- Holds and seals the glass window at the front of a camera head.
- Datum: lens axis at the head's front face; z outward.
- Window: 48 mm diameter, glued into the head, its outer face 0.2 mm below the front face.
- Seal: O-ring 44 x 2.5 mm, lying on the glass; squeeze it by about a fifth.
- M2 threaded inserts in the front face on a 56 mm circle, at 45° to the vertical.
- Two ribs on the head, above and below the lens, stand 4 mm out of the face. They are 8 mm wide and begin 25.3 mm from the axis; they fix the part's angle.
- The front boss is 69 mm across.
- The lens barrel behind is 39 mm across and must see out freely.
- Rain, sun and wiping with a cloth. Yearly need: 150.

An O-ring seat wants a true, smooth step, so this is a ring turned from 6061 and anodised; the mill then adds notches and screw holes.

The seat is 49 mm across, the O-ring's outside diameter, and 1.8 mm deep. With the glass 0.2 mm lower, the cord has 2.0 mm of height and is squeezed by 0.5 mm, a fifth. It shuts only the gap between ring and glass; rain that creeps under the ring is stopped by the window's glue, which must run unbroken round the glass.

The bore is 43 mm: wider than the 39 mm barrel, narrower than the 48 mm glass, so it also retains the window. A 1.5 mm chamfer opens it toward the front for the edge of the view.

The outside is 64 mm, which fits on the boss and leaves metal outside the screws. The ring is 4 mm thick, level with the ribs. Two notches 8.6 mm wide take the ribs with 0.3 mm a side. They leave only 0.5 mm of wall beside the seal seat, the part's thinnest place.

Four 2.4 mm holes have counterbores 1 mm deep, so the screw heads stand partly proud.

CAD program (CadQuery, mm):

```python
"""Bezel."""

import math
import cadquery as cq


def on_circle(d, count=4, start=45):
    return [(d / 2 * math.cos(a), d / 2 * math.sin(a)) for a in (math.radians(start + 360 * k / count) for k in range(count))]


CLEAR = {2: 2.4, 2.5: 2.9, 3: 3.4}
BEZEL_D, BEZEL_BORE, BEZEL_T, BEZEL_FLARE, BEZEL_SEAT = 64, 43, 4, 1.5, 3
BEZEL_SCREWS, TAB_W, TAB_R = on_circle(56), 8, 25
SEAL_BORE, SEAL_CORD, SEAL_SEAT = 44, 2.5, 1.8  # O-ring, squeezed by a fifth
SEAL_D = SEAL_BORE + 2 * SEAL_CORD

bezel = (
    cq.Workplane("XY")
    .circle(BEZEL_D / 2)
    .circle(BEZEL_BORE / 2)
    .extrude(BEZEL_T)
    .faces(">Z")
    .edges(cq.selectors.RadiusNthSelector(0))
    .chamfer(BEZEL_FLARE)
)

tabs = (
    cq.Workplane("XY")
    .pushPoints([(0, TAB_R + 10), (0, -TAB_R - 10)])
    .rect(TAB_W + 0.6, 20)
    .extrude(BEZEL_T)
    .edges("|Z")
    .fillet(2.5)
)
seal = cq.Workplane("XY").circle(SEAL_D / 2).extrude(SEAL_SEAT)

result = (
    bezel.cut(tabs)
    .cut(seal)
    .faces(">Z")
    .workplane(origin=(0, 0, BEZEL_T))
    .pushPoints(BEZEL_SCREWS)
    .cboreHole(CLEAR[2], 4.4, BEZEL_T - BEZEL_SEAT)
)
```
